A position sensor must follow a servo's output gear with no lost motion, and must not be pushed or pulled along its axis. The gear has a socket 2.8 mm deep and 9 mm long in x, reaching from y −2.7 (corners 1.6 mm radius) to y 2.4 (corners 3 mm radius) from the common axis. Its floor meets its walls in a 0.5 mm radius. The sensor's 3.4 mm brass shaft enters from below and ends 0.4 mm short of the socket's floor. It has one flat, 1.0 mm from the axis on the +y side and 3.2 mm long. A fixed spigot ends 0.4 mm below the socket's mouth. The link between them must go together in one position only, in grease, with 20,000 needed each year.

Only a spring removes the play at the flat without tight tolerances, so the part is an open clip in acetal, which springs well and slides on brass. A mould makes it complete.

Its outline is the socket's plus 0.1 mm, so two legs wedge in the gear. The unlike corners allow one position only. With both back corners at 3 mm radius, left and right are alike, and the clip can also be forced in upside down. It then stops on the rounding of the socket's floor, up to 0.5 mm short, with its lead-in on the wrong side. So the clip's back corner at +x has a radius of 2.05 mm, and the gear's designer is asked to take that corner of the socket from 3 mm to 2 mm; the clip doesn't fit the socket without it. A clip turned over then fouls the other back corner by over 0.4 mm, against 0.05 mm a side when it is the right way up. The front is cut off at y −2.3 to free a leaf 0.8 mm thick, which curls round the shaft from a 0.9 mm root. A slit 0.8 mm wide parts it from the leg beside it, so wedging does not bend it.

The leaf is moulded 0.2 mm into the shaft's space and presses the flat against the window's back wall. I estimate 8 N when new, with the shaft sliding at about 3 N; both are to be tested. Until it slides, the gear can push or pull the shaft with those 3 N, so that need is not yet met: the sensor must be ordered with at least 0.1 mm of end play in its shaft, which can then ride along with the gear's own end play of 0.05 mm at most. The leaf stays strained by about 2%, at which acetal loses half its force or more within months, so aged clips must be tested for play too. At 2.6 mm high, the clip stays 0.6 mm clear of the spigot. A 0.3 mm chamfer underneath leads the shaft in.

CAD program (CadQuery, mm):

```python
"""Sensor coupler. A clip whose two legs wedge in the output gear. A leaf curls round the sensor's shaft and presses its flat on the back: one position only, no lost motion, and a shaft that can slide."""

import cadquery as cq

LEAD_IN = 0.3
FLOOR_R = 0.4
SENSOR_SHAFT_D = 3.4
SENSOR_FLAT_Y = 1
HUB_R = 0.5
SOCKET_L = 9
SOCKET_FRONT = 2.7
SOCKET_FRONT_R = 1.6
SOCKET_BACK = 2.4
SOCKET_BACK_R = 3
SOCKET_KEY_R = 2  # the back corner at +x, unlike the other, keeps out a clip that is turned over
COUPLER_H, COUPLER_GRIP, COUPLER_FLAT_L, COUPLER_LEG_X = 2.6, 0.1, 4, 3.4
LEAF_T, LEAF_ROOT_T, LEAF_BEND = 0.8, 0.9, 0.2  # the coupler's spring is moulded that far into the sensor's shaft; by estimate it presses with 8 N when new, and lets the shaft slide at 3 N
LEAF_INNER_R, LEAF_OUTER_R, LEAF_TIP_X, LEAF_SLIT_W, LEAF_SLIT_L = 1.5, 1.9, 0.6, 0.8, 2.5


def socket_outline(grip=0):
    """The output gear's socket for the coupler, or the coupler's outline, which is larger by its grip."""
    return (
        cq.Sketch()
        .push([(0, (SOCKET_BACK - SOCKET_FRONT) / 2)])
        .rect(SOCKET_L + grip, SOCKET_FRONT + SOCKET_BACK + grip)
        .reset()
        .vertices("<Y")
        .fillet(SOCKET_FRONT_R + grip / 2)
        .reset()
        .vertices(">Y and <X")
        .fillet(SOCKET_BACK_R + grip / 2)
        .reset()
        .vertices(">Y and >X")
        .fillet(SOCKET_KEY_R + grip / 2)
        .reset()
    )


leaf_y, leaf_x = LEAF_BEND - SENSOR_SHAFT_D / 2, -COUPLER_FLAT_L / 2
front, slit_x = leaf_y - LEAF_T, leaf_x - LEAF_ROOT_T
window = (
    cq.Workplane("XY")
    .polyline([
        (leaf_x, SENSOR_FLAT_Y), (leaf_x, leaf_y), (LEAF_TIP_X, leaf_y), (LEAF_TIP_X, front),
        (COUPLER_LEG_X, front), (COUPLER_LEG_X, leaf_y), (-leaf_x, SENSOR_FLAT_Y),
    ])
    .close()
    .extrude(COUPLER_H)
)
window = window.edges("|Z").edges("<X").edges("<Y").fillet(LEAF_INNER_R)
window = window.edges("|Z").edges(">Y").fillet(FLOOR_R)

# A slit parts the leaf from the leg beside it
leaf_corner = (
    cq.Workplane("XY", origin=(slit_x, front, 0))
    .rect(LEAF_OUTER_R, LEAF_OUTER_R, centered=False)
    .extrude(COUPLER_H)
    .cut(
        cq.Workplane("XY", origin=(slit_x + LEAF_OUTER_R, front + LEAF_OUTER_R, 0))
        .circle(LEAF_OUTER_R)
        .extrude(COUPLER_H)
    )
)
slit = (
    cq.Workplane("XY")
    .center(slit_x - LEAF_SLIT_W / 2, front)
    .slot2D(2 * LEAF_SLIT_L, LEAF_SLIT_W, 90)
    .extrude(COUPLER_H)
    .union(leaf_corner)
)

coupler = (
    cq.Workplane("XY")
    .placeSketch(socket_outline(COUPLER_GRIP))
    .extrude(COUPLER_H)
    .faces(">Z")
    .edges()
    .chamfer(HUB_R)
    .cut(
        cq.Workplane("XY")
        .box(2 * SOCKET_L, SOCKET_L, COUPLER_H, centered=(True, False, False))
        .translate((0, front - SOCKET_L, 0))
    )
    .cut(slit)
    .cut(window)
)
coupler = (
    coupler.faces("<Z")
    .edges("|X")
    .filter(lambda e: abs(e.Center().y) < SENSOR_SHAFT_D / 2)
    .chamfer(LEAD_IN)
)

result = coupler
```
